The propeller of a toy quadcopter must come off with a screwdriver, while its steel shaft stays in the aircraft. Design the piece between them. Heights are from the body's joint, along the rotor's axis.

The shaft is 1.46 mm in diameter up to 19 mm. Above 19.2 mm a 1.35 mm neck, knurled to 1.41 mm, runs up to 24.5 mm. At rest the rotor stands, through your piece, on a bronze bush whose 4 mm flange ends at 14.5 mm. A fixed collar with a 4.9 mm hole surrounds the shaft up to 14.6 mm.

The propeller's hub will be made to suit you, within a 5.3 mm sleeve. Its screw, 1.4 x 5 mm, comes from above with its head seated at 34.1 mm.

Torque is 5.7 mN·m, or 18 mN·m when blocked; lift is 0.5 N. In a fall, 50 N may push down along the axis. Four go into each aircraft: 800,000 a year.

A plain stem with a driving flat does the job: it slides into the propeller from below, the flat takes the torque and the screw only holds the two together. It is moulded in acetal, tough enough for a press fit on a knurl.

The stem runs from 14.5 to 32.8 mm and is 3.8 mm across at the foot, which clears the collar and leaves the propeller's sleeve a wall. It tapers by 0.6° a side, so it draws from the mould and the propeller seats easily. The flat begins near 25 mm, above the shaft's end.

The bore has two steps. The lower, 1.44 mm, centres on the ground shaft; the upper, 1.29 mm, bites on the knurl. It ends blind at 24.5 mm, so pressing the stem home sets its height.

The foot stands on the bush with about 8.7 mm², so 50 N makes 6 MPa. A 1.1 mm pilot, 5.2 mm deep, takes the screw from above.

CAD program (CadQuery, mm):

```python
"""Adapter."""

import math
import cadquery as cq

RIB_DRAFT = 0.6
PILOT = 1.1
PILOT_DEEP = 5.2
SHAFT_Z = (-5.2, 24.5)
JOURNAL_D = 1.46
JOURNAL_Z = (0, 19)
NECK_D, NECK_Z = 1.35, JOURNAL_Z[1] + 0.2  # the shaft's upper end; its knurl stands 1.41 across and passes through the bushes
KNURL_BITE = 0.06  # the upper bore is this much under the plain neck, so the knurl's crests bite 0.12, both on the diameter
BUSH_LIP = 0.5
TOWER_Z = (1, 14)
ADAPTER_D, ADAPTER_Z, ADAPTER_FLAT, FLAT_Z = 3.8, (TOWER_Z[1] + BUSH_LIP, 32.8), 1.35, 25


def turned(*points):
    """A half section of (radius, z) points revolved about the Z axis."""
    return cq.Workplane("XZ").polyline(points).close().revolve(360, (0, 0, 0), (0, 1, 0))


def lean(height, angle=RIB_DRAFT):
    return abs(height) * math.tan(math.radians(angle))


def hole(d, mouth, end, lead=0.2):
    """A straight hole with a lead-in at the mouth."""
    way = math.copysign(lead, end - mouth)
    return turned((0, mouth), (d / 2 + lead, mouth), (d / 2, mouth + way), (d / 2, end), (0, end))


def keyed_stem():
    """The adapter's stem with its driving flat."""
    low, high = ADAPTER_Z
    stem = turned((0, low), (ADAPTER_D / 2, low), (ADAPTER_D / 2 - lean(high - low), high), (0, high))
    flat = (
        cq.Workplane("XZ")
        .polyline([(ADAPTER_FLAT, high), (ADAPTER_FLAT + lean(high - FLAT_Z), FLAT_Z + 0.5), (3, FLAT_Z - 1), (3, high)])
        .close()
        .extrude(3, both=True)
    )
    return stem.cut(flat)


low, high = ADAPTER_Z
adapter = keyed_stem().faces(">Z").edges().chamfer(0.2)
# The journal centres it and the knurl drives it. Pressed home on the floor of its bore, it leaves the end play
adapter = adapter.cut(hole(JOURNAL_D - 0.02, low, NECK_Z)).cut(hole(NECK_D - KNURL_BITE, NECK_Z, SHAFT_Z[1], lead=0.05))
adapter = adapter.cut(hole(PILOT, high, high - PILOT_DEEP))

result = adapter
```
